Front plate of the electronics bay in a glider's dry hull. Positions are (right, up) from the hull axis, in mm.
- Holds the front of a 3.5 kg battery: two rods tapped M5 at (±23, -76), two 6 mm pegs at (±60.3, -34.8). Nose down, 35 N rests on it.
- Tray behind: M4 screws at (±45, 32).
- Carried on its front by M3 screws: compass (±22, 70), backup battery (±40, -42), switch (-74, 18) and (-74, 46).
- Nine-pole D socket at (34, 48): rear shell 19.3 x 10.7, M3 posts 25 apart.
- Cable bush, 19 mm, at (-29, 52); M10 tie rod on the axis.
- A driver must reach four M5 screws behind it, at 84 mm radius on the diagonals.
- Hull ribs of 190 mm bore slide over it.
- 20 a year.

Everything here is a hole through a flat plate, so it is cut by laser from 6 mm 6061, and the small holes are drilled in a jig. Six millimetres give M3 threads twice their diameter in depth, so the units need no nuts behind, where the battery sits.

The plate is 186 mm across, which leaves 2 mm to the ribs. At the four diagonals a 12 mm radius is cut out of the rim. It opens to the edge, and a long driver passes straight through to the M5 screws behind. The corners this leaves are rounded to 2 mm.

The D socket's window is 20.1 x 13 mm, 0.4 mm clear at each end of the shell. Rods, pegs and tray get plain clearance holes. Two 34 mm holes beside the axis, where nothing is mounted, save 15 g each; a 35 N load does not miss the metal.

The model, in build123d:

```python
"""Bulkhead."""

import math
from build123d import *

CLEAR = {3: 3.4, 4: 4.5, 5: 5.5, 6: 6.6, 10: 11}


def ring_of(radius, count, start=0.0, centre=(0, 0)):
    """Evenly spaced places on a circle."""
    turns = [math.radians(start + 360 * k / count) for k in range(count)]
    return [(centre[0] + radius * math.cos(t), centre[1] + radius * math.sin(t)) for t in turns]


def paired(*spots):
    """Each place, and its twin on the other side."""
    return [(side * x, y) for x, y in spots for side in (1, -1)]


def moved(spots, centre):
    return [(x + centre[0], y + centre[1]) for x, y in spots]


WEB_HOLES = ring_of(84, 4, 45)
TIE_D = 10
CELL_D = 34.8
LOW_RODS = paired((23, -76))
ROW = CELL_D * math.sqrt(3) / 2
PEGS = paired((2 * ROW, -CELL_D))
BULKHEAD_D, BULKHEAD_T = 186, 6
TRAY_Y = 16
TRAY_SCREWS = paired((45, TRAY_Y + 16))
UNITS = {"compass": (36, 30, 12), "backup": (72, 38, 38), "switch": (20, 10, 8), "leak": (14, 10, 6), "driver": (60, 34, 18), "modem": (45, 41, 13), "wire": (30, 30, 28),
         "radio": (40, 26, 10), "triplexer": (30, 16, 10), "beacon": (36, 24, 10), "gauge": (30, 18, 16)}
COMPASS_AT = (0, 70)
BACKUP_AT = (0, -42)
SWITCH_AT = (-74, 32)
BULKHEAD_WAY = (-29, 52)
PLATE_WAY = 19
LOOM_SOCKET = ((34, 48), 16.3, 19.3, 25)
D_WINDOW_PLAY, D_WINDOW_H, D_WINDOW_R = 0.8, 13, 2.1


def post(spots, d, start, end, mode=Mode.ADD):
    """Cylinders along Z."""
    with Locations(*[(x, y, (start + end) / 2) for x, y in spots]):
        Cylinder(d / 2, abs(end - start), mode=mode)


def bore(spots, d, start, end):
    post(spots, d, start, end, Mode.SUBTRACT)


def ears(unit, centre=(0, 0), upright=False):
    """The two screw holes of a small bought unit."""
    reach = UNITS[unit][0] / 2 + 4
    return moved([(0, reach), (0, -reach)] if upright else paired((reach, 0)), centre)


def d_screws(socket):
    """The two screw holes of a D-subminiature socket."""
    place, *_, apart = socket
    return moved(paired((apart / 2, 0)), place)


def window(place, width, height, thick, corner=3.0):
    """A round-cornered opening through a plate."""
    with BuildSketch() as sketch:
        with Locations(place):
            RectangleRounded(width, height, corner)
    extrude(sketch.sketch, amount=thick, mode=Mode.SUBTRACT)


def d_window(socket, thick):
    """The opening that a D-subminiature socket's rear shell goes through."""
    place, _, rear, _ = socket
    window(place, rear + D_WINDOW_PLAY, D_WINDOW_H, thick, D_WINDOW_R)


ORIGIN = [(0, 0)]
BAY_SCREWS = ears("compass", COMPASS_AT) + ears("backup", BACKUP_AT) + ears("switch", SWITCH_AT, True)

with BuildPart() as plate:
    with BuildSketch():
        Circle(BULKHEAD_D / 2)
        with Locations(*WEB_HOLES):
            Circle(12, mode=Mode.SUBTRACT)  # lets a driver through to the M5 screws behind
        fillet([v for v in vertices() if abs(math.hypot(v.X, v.Y) - BULKHEAD_D / 2) < 0.01 and abs(v.Y) > 1], 2)
    extrude(amount=BULKHEAD_T)
    bore(ORIGIN, CLEAR[TIE_D], 0, BULKHEAD_T)
    bore([BULKHEAD_WAY], PLATE_WAY, 0, BULKHEAD_T)
    d_window(LOOM_SOCKET, BULKHEAD_T)
    bore(paired((60, 2)), 34, 0, BULKHEAD_T)  # lightening
    bore(LOW_RODS, CLEAR[5], 0, BULKHEAD_T)
    bore(PEGS, 6.2, 0, BULKHEAD_T)
    bore(TRAY_SCREWS, CLEAR[4], 0, BULKHEAD_T)
    bore(BAY_SCREWS + d_screws(LOOM_SOCKET), 3, 0, BULKHEAD_T)

result = plate.part
```
